- Protects a servo's lead where it leaves the case, and keeps dust out of the opening.
- Datum: the case's end face, on the lead's centre line.
- Lead: three cores, each 1.1 mm across, lying side by side. It is bent and tugged in use.
- The end wall is 1.25 mm thick. Its notch is 5.2 mm wide and runs from 1.4 mm under the centre line to 2.1 mm over it, open at the top until a second case piece closes it. That piece has a lip, behind the outer 0.7 mm of the wall, which leaves a height of 2.8 mm.
- Inside, a circuit board starts 2.5 mm behind the end face; the space is 7.2 mm wide and 2.8 mm high.
- Outside, it may reach 8 mm from the case, and mustn't hang below the underside, 2.6 mm under the centre line.
- It is slid onto the lead before soldering.
- 50,000 a year, for dusty and damp tracks.

The lead needs a soft support that bends with it, so the sleeve is moulded in thermoplastic elastomer. A slide in the mould forms the passage.

A neck of 5.2 x 2.8 mm runs through the 1.25 mm wall and fills the notch up to the lip. The 0.7 mm left above it, outside the lip, is a blind pocket. Outside, a flange of 7 x 3.8 mm, 1.4 mm thick, covers the notch's side and lower edges and stays 0.7 mm above the underside. Inside, a keeper 7 mm wide and 1 mm thick stops the sleeve from being pulled out, and ends 0.25 mm short of the board. Neck, flange and keeper form a groove, so the sleeve simply drops into the open notch.

The nose tapers from 6 x 2.8 to 4.8 x 2 mm and ends 6.6 mm from the case, so it grows more flexible toward the tip and spreads the bend. The passage narrows the same way, from about 3.3 x 1.1 mm to 3.15 x 0.95 mm. It starts at the cores' own size and is 0.15 mm tighter at the tip, where dust would enter.

That grips the cores but doesn't seal them: the passage has flat sides, and leaves four valleys between the round cores, each about 0.5 mm deep, from the tip into the case. The grip alone would therefore let dust in, so a soft silicone-free sealant (MS polymer) fills them. It is wiped into the valleys on both sides of the lead, over the 8.85 mm that the sleeve covers, just before the sleeve is slid to its final place. The sleeve comes from outside, keeper first, so its tight tip doesn't scrape the sealant out. The air's moisture cures it over several days, and until then the lead mustn't be tugged. Silicone won't do: in the closed case its vapour would foul the brushes of the servo's motor.

CAD program (CadQuery, mm):

```python
"""Cable sleeve. The origin is where the lead leaves the case's end face."""

import math
import cadquery as cq

LOWER_SEAM = 4.7
DRAFT = 0.5  # degrees
LIP_H = 0.7
CASE_WALL = 1.25
CORE_D, LEAD_Z = 1.1, 2.6
FLANGE_T, FLANGE_H, FLANGE_R = 1.4, 3.8, 0.4
SLEEVE_L, NOSE_H, NOSE_R = 6.6, (2.8, 2), 0.5
FLANGE_W, NOSE_W = 7, (6, 4.8)
NECK_W, KEEPER_T = 5.2, 1  # the neck sits in the case notch, the keeper behind it
LEAD_GRIP = 0.15  # the sleeve's tip is this much tighter than the cores
NECK_H = 2 * (LOWER_SEAM - LIP_H - LEAD_Z)


def tan(degrees):
    return math.tan(math.radians(degrees))


def lead_way():
    """The passage through the sleeve; it narrows until it grips the three cores. Sealant fills the valleys between them."""
    length = CASE_WALL + KEEPER_T + SLEEVE_L
    flare = 2 * length * tan(DRAFT)
    return (
        cq.Workplane("YZ", origin=(SLEEVE_L - length, 0, 0))
        .slot2D(3 * CORE_D - LEAD_GRIP + flare, CORE_D - LEAD_GRIP + flare)
        .workplane(offset=length)
        .slot2D(3 * CORE_D - LEAD_GRIP, CORE_D - LEAD_GRIP)
        .loft(ruled=True)
    )


flange = (
    cq.Workplane("XY")
    .box(FLANGE_T, FLANGE_W, FLANGE_H, centered=(False, True, True))
    .edges()
    .fillet(FLANGE_R)
)

nose_root, nose_tip = (
    cq.Sketch().rect(w, h).vertices().fillet(NOSE_R) for w, h in zip(NOSE_W, NOSE_H)
)
nose = (
    cq.Workplane("YZ", origin=(FLANGE_T, 0, 0))
    .placeSketch(nose_root, nose_tip.moved(cq.Location(cq.Vector(0, 0, SLEEVE_L - FLANGE_T))))
    .loft(ruled=True)
    .faces(">X")
    .edges()
    .fillet(NOSE_R / 2)
)

neck = cq.Workplane("XY", origin=(-CASE_WALL, 0, 0)).box(
    CASE_WALL, NECK_W, NECK_H, centered=(False, True, True)
)
keeper = cq.Workplane("XY", origin=(-CASE_WALL - KEEPER_T, 0, 0)).box(
    KEEPER_T, FLANGE_W, NECK_H, centered=(False, True, True)
)

result = flange.union(nose).union(neck).union(keeper).cut(lead_way())
```
